In a robot's wrist a thin steel gear cup turns the tool flange. The cup's floor has a thick boss, and eight small screws pull it against the flange. Their heads need something to bear on.

Datum: the boss's inner face, inside the cup.
- Boss: 32 mm outside, 16 mm bore, with eight M3 screws on a 24 mm circle.
- Above the datum, 10 mm is free for this part and the screw heads together. A central screw head, 8.5 mm across, turns in the middle and dips lower.
- Each M3 screw pulls with 3.4 kN.
- The joint passes 56 N m by friction, through a diamond-coated shim between boss and flange, so the pressure must be even.
- In grease; 300 a year.

Friction carries the torque, so all eight screws must stay tight and press evenly. Bare M3 heads would each bear on about 14 mm², some 240 MPa at eight separate spots. A ring under them covers the boss instead: 32 mm outside and 17 mm inside leave about 460 mm² after the holes and chamfers, and the mean pressure falls to 59 MPa.

At 3 mm thick, with 3 mm heads on top, it uses 6 of the 10 mm that are free. The 17 mm bore also leaves the turning screw in the middle well clear.

C45 is hard enough for the heads. The ring is turned from bar, and its eight 3.4 mm holes are drilled in a jig, since they only need to clear the screws.

The model, in FreeCAD:

```python
"""Clamp ring."""

import math
import FreeCAD as App
import Part
from FreeCAD import Vector


def polar(radius, angle):
    return radius * math.cos(math.radians(angle)), radius * math.sin(math.radians(angle))


def circle(d, count, first=0):
    return [polar(d / 2, first + 360 * k / count) for k in range(count)]


CUP_SCREWS = circle(24, 8)


def ring(bore, od, length, edge=0.3):
    body = Part.makeCylinder(od / 2, length)
    body = body.cut(Part.makeCylinder(bore / 2, length + 2, Vector(0, 0, -1)))
    rims = [e for e in body.Edges if isinstance(e.Curve, Part.Circle)]
    return body.makeChamfer(edge, rims)


CLAMP_RING = ring(17, 32, 3)
CLAMP_RING_BOLTS = [Part.makeCylinder(3.4 / 2, 3 + 2, Vector(x, y, -1)) for x, y in CUP_SCREWS]

result = CLAMP_RING.cut(CLAMP_RING_BOLTS)
Part.show(result)
```
